Background: a tracked mower carries a square bumper tube across each end. Below it, debris thrown out from under the machine must be caught.

Requirements, measured from the tube's centre line and the machine's middle:
- The tube is 40 mm high, with its centre 324 mm above ground. Its outer face has M5 threads at 0, ±300 and ±600 mm.
- A steel clamping strip, 30 mm high and centred on the screws, presses the part against the tube.
- The tracks' inner edges are at ±718 mm; stay clear of them.
- Cover the gap down to 120 mm above ground or lower, but pass over 90 mm bumps untouched.
- Give way to taller obstacles and return by itself, driving either way.
- Rain, sun, wet grass, small stones.
- 400 pieces a year.

It has to stop small stones yet fold over a stump and hang straight again, so it is a plain sheet of natural rubber, 5 mm thick. Steel would stay bent after the first obstacle. Unprotected natural rubber cracks in sun and ozone, so the sheet has to be ordered as a black outdoor compound, with carbon black and an antiozonant.

The sheet is 1280 mm wide, which leaves 78 mm to each track. It hangs 224 mm below the screw line, to 100 mm above ground: low enough to cover the gap, and 10 mm over the bumps it must clear. Above the screws it rises 15 mm, level with the clamping strip's upper edge, so the strip grips its full height.

Five 6.6 mm holes take the M5 screws with 1.6 mm to spare, since a soft sheet of this length can't be held to a close pitch. The outline is laser cut, needs no tool, and has 3 mm corners.

The part in build123d (millimetres):

```python
"""Flap."""

from build123d import *

CLEAR = {3: 3.4, 4: 4.5, 5: 5.5, 6: 6.6, 8: 9, 10: 11, 12: 13.5}
CAGE_LOW = 324
FLAP_Y, FLAP_LOW, FLAP_T, FLAP_SCREWS = 640, 100, 5, range(-600, 601, 300)
ADD = Mode.ADD
CUT = Mode.SUBTRACT


def outline(corners, plane=Plane.XY):
    """A face through corners (u, v), or (u, v, radius) where they are rounded."""
    with BuildSketch(plane) as sketch:
        Polygon(*[c[:2] for c in corners], align=None)
        for u, v, r in (c for c in corners if len(c) == 3):
            fillet(sketch.vertices().sort_by_distance((u, v, 0))[0], r)
    return sketch.sketch


def oblong(u0, u1, v0, v1, r=0):
    return [(u, v, r) if r else (u, v) for u, v in ((u0, v0), (u1, v0), (u1, v1), (u0, v1))]


def slab(corners, plane, depth, mode=ADD, both=False, taper=0):
    extrude(outline(corners, plane), depth, dir=plane.z_dir, both=both, taper=taper, mode=mode)


def rounds(spots, d, plane, depth, mode=ADD, both=False):
    with BuildSketch(plane) as sketch:
        with Locations(*spots):
            Circle(d / 2)
    extrude(sketch.sketch, depth, dir=plane.z_dir, both=both, mode=mode)


def holes(spots, d, plane, reach=2000):
    """Holes square to the plane, as far as reach to each side of it."""
    rounds(spots, d, plane, reach, CUT, both=True)


def break_edges(edges, size):
    """Size 0 leaves them as the laser cuts them."""
    if size:
        chamfer(edges, size)


def plate(corners, t, *patterns, edge=0):
    """A flat piece in x and y, on z = 0, with patterns of holes (places, diameter)."""
    with BuildPart() as piece:
        slab(corners, Plane.XY, t)
        break_edges(piece.edges().filter_by(Axis.Z, reverse=True), edge)
        for spots, d in patterns:
            holes(spots, d, Plane.XY)
    return piece.part


result = plate(oblong(-FLAP_Y, FLAP_Y, FLAP_LOW - CAGE_LOW, 15, 3), FLAP_T, ([(y, 0) for y in FLAP_SCREWS], CLEAR[6]))
```
